Hand lever for a battery latch. It hangs down across the battery's front and keeps it in; a quarter turn frees the battery.

Measure from the latch block's outer face and from the lever's axis. The lever is fixed on an 8 mm shoulder screw, whose 13 mm head has its underside 30 mm out from the block. A catch on the battery has a shallow groove with a flat floor, 15.7 mm out and 26 to 56 mm below the axis. Ramps on both sides lead the lever into it. Springs on the screw pull the lever inward with 200 N.

The battery's strap handle begins 61 mm below the axis. Turned level, the lever must clear the catch as the battery slides out. It's used with gloves, in rain, and people should see at a glance whether it is shut. We make 200 a year.

The lever has to press on the catch and slide up its ramps many times, so it is milled from 6061, tumbled smooth and painted red to be seen.

It reaches 54 mm below the axis. That covers 28 mm of the groove and stays 7 mm above the strap handle. The hub is 17 mm wide and the tip 11 mm, so when turned level it clears the catch, which starts 26 mm down.

Its inner face is flat to lie in the groove, with 3 mm rounded edges that climb the ramps instead of scraping them. A 14 mm spot face seats the screw's head 14.3 mm from that face, which fills the distance from 15.7 to 30 mm. The bore is 8.02 mm, for bonding on the shoulder.

With 200 N acting about 40 mm from the axis, the hub bends with 8 N m, around 26 MPa. The load falls toward the tip, so the back slopes 7 degrees and leaves 8.4 mm there.

The model, in FreeCAD:

```python
"""Latch lever. Its inner face lies on z = 0, and the blade hangs toward -y."""

import math
import FreeCAD as App
import Part
from FreeCAD import Vector

SIDES = (-1, 1)


def polar(r, angle):
    return (r * math.cos(math.radians(angle)), r * math.sin(math.radians(angle)))


HULL_X = 168
END_T = 2
LATCH_X = -162.3
LATCH_BLOCK = (30, 55, 24)
LEVER_HUB_D, LEVER_TIP_D, LEVER_L, LEVER_T, LEVER_SLOPE, LEVER_EDGE_R = 17, 11, 54, 15, 7, 3
CATCH_FLOOR = 8
LATCH_SCREW_L = 60
SHOULDER_PIN = 8
SHOULDER_HEAD = (13, 5.5)


def holes(shape, places, d, depth):
    """Plain holes that go in along -z of each place."""
    return shape.cut([Part.makeCylinder(d / 2, depth, place, Vector(0, 0, -1)) for place in places])


LEVER_FACE, LEVER_SEAT = LATCH_X + HULL_X + END_T + CATCH_FLOOR, LATCH_SCREW_L - LATCH_BLOCK[0]  # from the block to the face that holds the pack, and to the screw's head
LEVER_BORE, LEVER_SPOT_D = SHOULDER_PIN + 0.02, SHOULDER_HEAD[0] + 1
LEVER_BACK = App.Placement(Vector(0, 0, LEVER_T), App.Rotation(Vector(1, 0, 0), LEVER_SLOPE))


def lever_outline():
    reach, hub, tip = LEVER_L - LEVER_TIP_D / 2, LEVER_HUB_D / 2, LEVER_TIP_D / 2
    lean = -math.degrees(math.asin((hub - tip) / reach))
    big, small = polar(hub, lean), polar(tip, lean)
    edges = [
        Part.Arc(Vector(big[0], big[1], 0), Vector(0, hub, 0), Vector(-big[0], big[1], 0)).toShape(),
        Part.Arc(Vector(small[0], small[1] - reach, 0), Vector(0, -LEVER_L, 0), Vector(-small[0], small[1] - reach, 0)).toShape(),
    ]
    for s in SIDES:
        edges.append(Part.LineSegment(Vector(s * big[0], big[1], 0), Vector(s * small[0], small[1] - reach, 0)).toShape())
    return Part.Face(Part.Wire(Part.sortEdges(edges)[0]))


outline = lever_outline()
lever = outline.extrude(Vector(0, 0, 2 * LEVER_T))
above = Part.makeBox(2 * LEVER_L, 4 * LEVER_L, 2 * LEVER_T, Vector(-LEVER_L, -2 * LEVER_L, 0))
above.Placement = LEVER_BACK * above.Placement
lever = lever.cut(above)
lever = lever.makeFillet(LEVER_EDGE_R, [e for e in lever.Edges if abs(e.CenterOfMass.z) < 0.01])
lever = holes(lever, [Vector(0, 0, 2 * LEVER_T)], LEVER_BORE, 2 * LEVER_T)
lever = holes(lever, [Vector(0, 0, LEVER_SEAT - LEVER_FACE + LEVER_T)], LEVER_SPOT_D, LEVER_T)

result = lever
Part.show(result)
```
